In a 0.5 kg walking robot this block hangs on the right hip motor, rolls the leg sideways and carries the thigh. Datum: a point on the roll axis; x outward from the robot's middle, y rearward, z up; mm.
- Servo above, fixed to the pelvis: holder's front face at y −6.8, 4.8 mm, 20-tooth splined shaft from y 23.5 to 27.5. In line with it at the front, a 3 mm spacer, 3.5 long, seats on the holder under an M2×6 screw. The servo's lower tab hangs to z −10.8, 12.2 wide, at y 13.5 to 16.
- Roll: 15 degrees in, 40 out. Stall torque 210 N mm.
- Thigh pivot: along x at y −22, z 1.5. The thigh's knuckle turns on a spacer from x −3.2 to 3.8, held by an M2×14 screw from outside. The thigh, 12.6 mm thick from front to back, swings 15 degrees back and 50 forward.
- Levelling rod: pivots at y 10.5, z −16.2 on the inner side; its 3 mm spacer seats at x −7.2 under an M2×8 screw.
- Robot's back hatch, hanging open: its knob's grip lies behind the block's inner side at z −20.1 to −14.6. The grip's front is at y 26.3 out to x −6.5, then slopes back to y 30.3 at x −3.5.
- 50 a year.

The servo hangs from above, so the block is a U that hooks up round it from below. The base is 4.5 mm thick with its top at z −13.2. Even if square, the tab's corners would sweep a radius of √(10.8² + 6.1²) = 12.4 mm, so the base clears them at every roll angle. A 2 mm bevel on the base's inner rear corner clears the open hatch's knob with the leg upright or rolled out. Rolled in, the base strikes the knob, so the hatch must be shut before the leg rolls in.

The rear cheek is split and grips the spline with a separate cap. At stall its section below the bore, through a clamp screw's hole, bends with about 10 MPa. The front cheek turns on the brass spacer over 2.8 mm, clear of the bore's lead-in.

Two lugs reach forward for the thigh. The screw passes 3 mm of outer lug and 7 mm of spacer, then bites 4 mm, two diameters. A 1 mm pad on the inner lug makes room for that thread. The rod's screw goes into a boss along the base.

The block is printed in PETG on its inner side, so the layers run round the U and the bending doesn't pull them apart. The outer lug needs support.

CAD program (build123d, mm):

```python
"""Right hip. It is drawn as the left one and then mirrored, so its outward side is at -x."""

import math
from functools import cache
from build123d import *

SERVO_W = 12.2
SERVO_H = 28.5
SPLINE_L = 4
NEAR = SERVO_W / 2
SPLINE_TOP = SERVO_H + SPLINE_L
SPLINE_D = 4.8
SPLINE_TEETH = 20
TOOTH_H = 0.3
TOOTH_GAP = 0.6
COVER_H = 5.5
CASE_WALL = 1
FIT, GAP, LEAD_IN, EASE, HEAD_PLAY = 0.2, 0.3, 0.3, 0.6, 0.1
RIM = 1.2
CUP_FLOOR = CASE_WALL
INSERT_L = 2.5
IDLER_TOP = CUP_FLOOR - GAP
IDLER_SEAT = IDLER_TOP - INSERT_L
IDLER_BOSS_H = 1.5
CUP_NEAR = NEAR + 0.7
PIVOT_BORE = 3.1
LUG_HOLE = 2.05
SPINE_SPACER = 2.5
IDLER_SPACER = 3.5
KNUCKLE_SPACER = 7
IDLE_T = IDLER_BOSS_H + SPINE_SPACER - GAP - HEAD_PLAY
IDLE_IN, DRIVE_IN = -GAP, SERVO_H + GAP
IDLE_OUT, DRIVE_OUT = IDLE_IN - IDLE_T, SPLINE_TOP
DRIVE_T = DRIVE_OUT - DRIVE_IN
CHEEK, CAP_TOP, SPLIT, CLAMP_PITCH, SEAT_RIBS = 6, 5.2, 0.3, 7.6, 5
PILOT = 1.6
CLAMP_PILOT = 1.3
CLAMP_PILOT_L = 5
SPOT_D = 4.2
POCKET_H = 1
WALL = 2
HIP_X = 13.5
HIP_Z = 86
LEG_ROLL_Y = -5
LEG_Y = -22
HIP_PIVOT_Z = 87.5
LEG_SERVO_X = 9.5
UPPER_ROD = (10.5, 69.8)
ROD_BOSS = 2.8
ROD_BOSS_L = 7
ROD_PILOT_L = 6
KNUCKLE_R = 3.2
LUG_T = 3
LUG_PAD = 1
LUG_IN = LEG_SERVO_X - FIT
PAD_FACE = LUG_IN + LUG_PAD
LUG_OUT = PAD_FACE + KNUCKLE_SPACER
LEG_IN, LEG_OUT = LUG_IN - LUG_T, LUG_OUT + LUG_T
HIP_TOP, HIP_CROWN, HOOD_Y, HOOD_Z, HIP_FLOOR, HIP_BOTTOM = 5.5, 2, -14, 2.6, -13.2, -17.7
HIP_BEVEL_OUT, HIP_BEVEL_IN, HIP_GUSSET = 6.5, 3.5, -10
HIP_HEEL = 2  # a bevel that clears the knob of the open hatch
X, Y, Z = Vector(1, 0, 0), Vector(0, 1, 0), Vector(0, 0, 1)
ADD = Mode.ADD
CUT = Mode.SUBTRACT
UP = (Align.CENTER, Align.CENTER, Align.MIN)


def both(half):
    return -half, half


def prism(axis, span, corners, mode=ADD):
    """An outline drawn across an axis, extruded along it over the span. A third number rounds that corner."""
    plane = {"x": Plane.YZ.offset(span[0]), "y": Plane.XZ.offset(-span[0]), "z": Plane.XY.offset(span[0])}[axis]
    with BuildSketch(plane) as outline:
        Polygon(*[c[:2] for c in corners], align=None)
        for u, v, radius in (c for c in corners if len(c) == 3):
            fillet(outline.vertices().sort_by_distance((u, v, 0))[0], radius)
    extrude(outline.sketch, span[1] - span[0], dir={"x": X, "y": Y, "z": Z}[axis], mode=mode)


def boss(at, way, d, length, mode=ADD):
    with Locations(Plane(at, z_dir=way)):
        Cylinder(d / 2, length, align=UP, mode=mode)


def bore(at, way, d, depth, lead=LEAD_IN):
    """A hole from a face inward, with a lead-in at its mouth."""
    boss(at, way, d, depth, CUT)
    if lead:
        with Locations(Plane(at, z_dir=way)):
            Cone(d / 2 + lead, d / 2, lead, align=UP, mode=CUT)


def spot(frame, x=0, y=0, z=0):
    return frame.from_local_coords((x, y, z))


def ease(face, reach, half):
    """A lead-in on the edge that something slides in past. The face's x points at that edge, and its z into the material."""
    with BuildSketch(Plane(face.origin, x_dir=face.x_dir, z_dir=-face.y_dir)) as corner:
        Polygon((reach - EASE, 0), (reach, 0), (reach, EASE), align=None)
    extrude(corner.sketch, half, both=True, mode=CUT)


def clamp_frame(servo, toward):
    """On the inner face of the driven cheek, x toward the cap."""
    return Plane(spot(servo, z=DRIVE_IN), x_dir=toward, z_dir=servo.z_dir)


def spline_section(face, grooves):
    """The 4.8 servo spline, with those of its grooves that are counted here from the face's x."""
    with BuildSketch(face) as section:
        Circle(SPLINE_D / 2)
        with Locations(*[Rot(Z=k * 360 / SPLINE_TEETH) * Pos(SPLINE_D / 2, 0) for k in grooves]):
            Polygon((-TOOTH_H, 0), (0, -TOOTH_GAP / 2), (0, TOOTH_GAP / 2), align=None, mode=CUT)
    return section.sketch


def spline_seat(clamp):
    """The bore for the whole length of the spline. Five ribs in each half lie in its grooves and carry the torque; the clamp only keeps them there."""
    ribs = [half + k - SEAT_RIBS // 2 for half in (0, SPLINE_TEETH // 2) for k in range(SEAT_RIBS)]
    extrude(spline_section(clamp, ribs), DRIVE_T, mode=CUT)
    with Locations(clamp):
        Cone(SPLINE_D / 2 + FIT, SPLINE_D / 2 - TOOTH_H - HEAD_PLAY, EASE, align=UP, mode=CUT)


def driven_cheek(servo, toward):
    """Splits a cheek through its bore, leaving a step for the cap and pilots for the two clamp screws."""
    clamp = clamp_frame(servo, toward)
    with Locations(clamp), Locations((-SPLIT, 0, 0)):
        Box(2 * CHEEK, 2 * (CHEEK + FIT), DRIVE_T, align=(Align.MIN, Align.CENTER, Align.MIN), mode=CUT)
    spline_seat(clamp)
    ease(clamp, -SPLIT, CHEEK + FIT)
    for y in both(CLAMP_PITCH / 2):
        bore(spot(clamp, -SPLIT, y, DRIVE_T / 2), -clamp.x_dir, CLAMP_PILOT, CLAMP_PILOT_L, FIT)


def idle_cheek(servo, mouth, reach, back=IDLER_SEAT, spacer=IDLER_SPACER):
    """The bore that turns on the idler's spacer, room for its screw's head, and a lead-in where the fork opens."""
    head = spot(servo, z=IDLER_SEAT - spacer + HEAD_PLAY)
    boss(head, -servo.z_dir, SPOT_D, POCKET_H, CUT)
    bore(head, servo.z_dir, PIVOT_BORE, IDLE_T)
    ease(Plane(spot(servo, z=back + IDLE_IN), x_dir=mouth, z_dir=-servo.z_dir), reach, CUP_NEAR + WALL)


def mirrored(piece):
    with BuildPart() as other:
        add(mirror(piece, about=Plane.YZ, mode=Mode.PRIVATE))
    return other.part


HIP_SERVO = Plane((0, LEG_ROLL_Y, 0), x_dir=Z, z_dir=Y)


def layers(bottom, back=0):
    """Along a servo's shaft: the idle cheek, the holder's cup and the driven cheek."""
    face = bottom + back
    return (face + IDLE_OUT, face + IDLE_IN), (face, bottom + COVER_H), (bottom + DRIVE_IN, bottom + DRIVE_OUT)


LEG_IDLE, LEG_CUP, LEG_DRIVE = layers(LEG_ROLL_Y, IDLER_SEAT)


def pivot_lugs(x, z, top, gusset):
    """The two lugs that take a leg bar's knuckle, about a roll axis at x. The pivot screw passes the outer one, and draws both onto the knuckle's spacer."""
    root = LEG_IDLE[1]
    for span, reach in (((LEG_IN - x, LUG_IN - x), gusset), ((LUG_OUT - x, LEG_OUT - x), z + math.copysign(KNUCKLE_R + 0.6, gusset))):
        way = math.copysign(KNUCKLE_R, gusset)
        prism("x", span, [(root, top), (LEG_Y, z - way), (LEG_Y, z + way), (LEG_IDLE[0], reach), (root, reach)])
        boss((span[0], LEG_Y, z), X, 2 * KNUCKLE_R, span[1] - span[0])
    boss((LUG_IN - x, LEG_Y, z), X, 2 * KNUCKLE_R, LUG_PAD)
    for face, way in ((PAD_FACE, -X), (LUG_OUT, X)):
        ease(Plane((face - x, LEG_Y, z), x_dir=-Y, z_dir=way), KNUCKLE_R, KNUCKLE_R)
    bore((LEG_OUT - x, LEG_Y, z), -X, LUG_HOLE, LUG_T, FIT)
    bore((PAD_FACE - x, LEG_Y, z), -X, PILOT, LUG_PAD + LUG_T, FIT)


@cache
def make_left_hip():
    inner, outer, (front, back) = LEG_IN - HIP_X, LEG_OUT - HIP_X, LEG_IDLE
    rod_y, rod_z, pivot = UPPER_ROD[0], UPPER_ROD[1] - HIP_Z, HIP_PIVOT_Z - HIP_Z
    eaves = HIP_TOP - HIP_CROWN
    with BuildPart() as hip:
        prism("x", (inner, outer), [(HOOD_Y, HIP_TOP + FIT), (HOOD_Y, HOOD_Z), (front, HOOD_Z), (front, HIP_BOTTOM + HIP_BEVEL_OUT), (front + HIP_BEVEL_OUT, HIP_BOTTOM), (LEG_DRIVE[1], HIP_BOTTOM),
                                    (LEG_DRIVE[1], HIP_FLOOR), (back + HIP_BEVEL_IN, HIP_FLOOR), (back, HIP_FLOOR + HIP_BEVEL_IN), (back, HIP_TOP + FIT)])
        with BuildSketch(Plane.XZ.offset(-back)):
            with BuildLine():
                ThreePointArc((inner, eaves), ((inner + outer) / 2, HIP_TOP), (outer, eaves))
                Polyline((outer, eaves), (outer, HIP_TOP + RIM), (inner, HIP_TOP + RIM), (inner, eaves))
            make_face()
        extrude(amount=back - HOOD_Y, dir=-Y, mode=CUT)
        pivot_lugs(HIP_X, pivot, eaves, HIP_GUSSET)
        prism("y", LEG_DRIVE, [(inner, HIP_FLOOR), (outer, HIP_FLOOR), (outer, HIP_GUSSET), (CAP_TOP - 1, -CHEEK - FIT), (0, CHEEK), (inner, CHEEK, 3)])
        prism("z", (HIP_BOTTOM, HIP_FLOOR), [(inner, LEG_DRIVE[1] - HIP_HEEL), (inner + HIP_HEEL, LEG_DRIVE[1]), (inner, LEG_DRIVE[1])], CUT)
        boss((inner, rod_y, rod_z), X, 2 * ROD_BOSS, ROD_BOSS_L)
        bore((inner, rod_y, rod_z), X, PILOT, ROD_PILOT_L, FIT)
        idle_cheek(HIP_SERVO, Z, HIP_TOP)
        driven_cheek(HIP_SERVO, X)
    return hip.part


@cache
def make_right_hip():
    return mirrored(make_left_hip())


result = make_right_hip()
```
